This part closes the top of a furnace cabinet. Two long temperature sensors must be drawn out upward through it.

Datum: middle of the cabinet's front face; x to the right, y back.
- It drops inside a 2 mm sheet border, 1,550 mm wide and 1,425 deep outside, with 50 mm chamfers at the front corners.
- It rests on rails along all four sides and on two 60 mm bearers at x = -355 and 365.
- M6 threads in the rails: x = ±733, y = 299, 749, 1,199.
- Lifting eyes, M16, screw into the frame at x = ±723, y = 115 and 1,383. They are pulled plumb.
- Signal tower: M16 stem at x = 545, y = 175.
- Sensors at x = -185, y = 326 and 420: 383 mm long, heads 56 mm across, cable entries reaching 46 mm to the right. Only 328 mm is free above their seats.
- A loose cover, 270 x 210 mm, closes the way out, with M5 screws 122.5 and 65 mm either side of x = -185, y = 373.
- 20 a year.

A sensor 383 mm long cannot leave through 328 mm of headroom, so the roof needs an opening right above the pair. It measures 220 x 160 mm with 10 mm corners. Along y the two heads take 150 mm, which leaves 5 mm at each end; to the right, 110 mm clears the cable entries.

The rest is a flat, laser-cut sheet of 2 mm DC01, powder-coated. The rails and bearers carry it, with 660 mm as the widest free span, so it needs no folds. At 1,544 x 1,419 mm it has 1 mm of play inside the border.

The lifting eyes pass through 17.5 mm holes into the frame, so the sheet takes none of the lift. Six 6.6 mm holes serve the M6 screws and one of 16.5 mm the tower. For the cover's M5 screws, 2 mm of sheet would give only two and a half threads. Four 6.4 mm holes therefore take pressed-in nuts.

The model, in CadQuery:

```python
"""Roof."""

from math import radians, tan
import cadquery as cq

WIDTH = 1550
DEPTH = 1425
SHEET = 2
CHAMFER, FASCIA = 50, 75                        # front corners; depth of the front covers
SIDE_LENGTH = DEPTH - SHEET - FASCIA
MID_X, MID_Y = WIDTH / 2, FASCIA + SIDE_LENGTH / 2
ROOF_GAP, ROOF_SCREW_Y = 1, (-450, 0, 450)
RAIL = 80
RAIL_X = (SHEET + RAIL / 2, WIDTH - SHEET - RAIL / 2)
RAIL_Y = (FASCIA + RAIL / 2, DEPTH - SHEET - RAIL / 2)
EYE_INSET = 10                                  # the furnace is lifted with a spreader, so that the eyes are pulled plumb
EYES = [(x, y) for x in (RAIL_X[0] + EYE_INSET, RAIL_X[1] - EYE_INSET) for y in RAIL_Y]
FOOT_THREAD = 16
AXIS_X = 590
THERMOCOUPLE_Y = (326, 420)
ROOF_HATCH_AT, ROOF_OPENING, ROOF_LAP = (AXIS_X, sum(THERMOCOUPLE_Y) / 2), (220, 160), 25  # the thermocouples are drawn up through the roof
ROOF_HATCH_SCREWS = [(s * (ROOF_OPENING[0] + ROOF_LAP) / 2, y) for s in (-1, 1) for y in (-65, 65)]
ROOF_FIXINGS = [(ROOF_HATCH_AT[0] + x, ROOF_HATCH_AT[1] + y) for x, y in ROOF_HATCH_SCREWS]
TOWER_AT = (1320, 175)
CLINCH = (6.4, 0.9, 8.7, 2)                     # M5 clinch nut: shank and its length, body and its height
CLEAR = {4: 4.5, 5: 5.5, 6: 6.6, 8: 9, 10: 11, 12: 13.5, 16: 17.5}


def plan(inset, back):
    """The cabinet's outline from above, about its middle, set in from the outer faces."""
    side, corner = MID_X - inset, CHAMFER + inset * tan(radians(22.5))
    return [(-side, back), (-side, corner), (corner - MID_X, inset), (MID_X - corner, inset), (side, corner), (side, back)]


inset = SHEET + ROOF_GAP
opening = (
    cq.Workplane("XY")
    .box(*ROOF_OPENING, SHEET, centered=(True, True, False))
    .edges("|Z").fillet(10)
    .translate((ROOF_HATCH_AT[0] - MID_X, ROOF_HATCH_AT[1], 0))
)

result = (
    cq.Workplane("XY")
    .polyline(plan(inset, DEPTH - inset)).close()
    .extrude(SHEET)
    .faces(">Z").workplane(origin=(0, 0, 0))
    .pushPoints([(x - MID_X, y) for x, y in EYES]).hole(CLEAR[FOOT_THREAD])
    .pushPoints([(x - MID_X, MID_Y + y) for x in RAIL_X for y in ROOF_SCREW_Y]).hole(CLEAR[6])
    .pushPoints([(TOWER_AT[0] - MID_X, TOWER_AT[1])]).hole(16.5)
    .pushPoints([(x - MID_X, y) for x, y in ROOF_FIXINGS]).hole(CLINCH[0])
    .cut(opening)
)
```
